Under the tip of a drone's 20 mm lance hangs a parallel sleeve with a distance radar in its far end. This part holds the sleeve's near end to the lance and closes it. The sleeve is 40 mm outside with a 1 mm wall, and its axis is 31 mm below the lance's. The radar's 2.4 mm lead comes along beneath the lance and enters 24 mm below the lance's axis. Sleeve and radar weigh about 0.15 kg, half of it carried here, and landings reach 3 g. Both joints are bonded. The work is wet, and 60 a year are wanted.

The load is small: 0.15 kg x 9.81 x 3 / 2 = 2.2 N. Low weight matters more, since this hangs far out on the lance, so I print the piece in PA12 powder.

A plate 12 mm thick holds everything. Its upper ring slides on the lance with a 20.4 mm bore and a 1.8 mm wall, and the 12 mm length gives the adhesive room. A 16 mm wide web joins it to a 40 mm disc that covers the sleeve's end.

From the disc a plug 37.6 mm across goes 10 mm into the sleeve, with 0.2 mm a side for adhesive. Plug and disc are hollowed to 34 mm, leaving a 2 mm back wall. The hollow is open toward the sleeve, so powder comes out easily.

A 3 mm hole through the back wall, 24 mm below the lance's axis, lets the lead in close to its own size. That still leaves 0.3 mm open all round the lead, and the sleeve has no drain, so an unfilled hole would let water in to collect behind the radar. Once the lead is drawn through, the hole is therefore filled round it with neutral-cure silicone sealant, pressed in from outside and left as a bead against the back wall.

CAD program (CadQuery, mm):

```python
"""Sleeve tail."""

import cadquery as cq

play = 0.2  # a side, where sintered nylon or raw tube makes a fit
lance_d = 20
sleeve_lead_z = -24
sleeve_d = 40
sleeve_wall = 1
sleeve_drop = 31
sleeve_cap_w = 12


def sleeve_cap(bore):
    """Ring on the lance and plug in the sleeve: the plug points along x from the origin, which lies on the lance's axis."""
    plug = sleeve_d / 2 - sleeve_wall - play
    plate = (
        cq.Workplane("YZ")
        .circle(lance_d / 2 + 2)
        .extrude(-sleeve_cap_w)
        .moveTo(0, -sleeve_drop / 2)
        .rect(lance_d - 4, sleeve_drop)
        .extrude(-sleeve_cap_w)
        .moveTo(0, -sleeve_drop)
        .circle(sleeve_d / 2)
        .extrude(-sleeve_cap_w)
        .moveTo(0, 0)
        .circle(lance_d / 2 + play)
        .cutBlind(-sleeve_cap_w)
    )
    spigot = (
        cq.Workplane("YZ", origin=(0, 0, -sleeve_drop))
        .circle(plug)
        .extrude(10)
        .faces(">X")
        .chamfer(1)
    )
    return (
        plate.union(spigot)
        .faces(">X")
        .workplane(origin=(10, 0, -sleeve_drop))
        .hole(*bore)
    )


tail = (
    sleeve_cap((sleeve_d - 6, sleeve_cap_w + 8))
    .faces("<X")
    .workplane(origin=(-sleeve_cap_w, 0, sleeve_lead_z))
    .hole(3, sleeve_cap_w)  # way for the radar's lead, filled round it with silicone sealant
)

result = tail
```
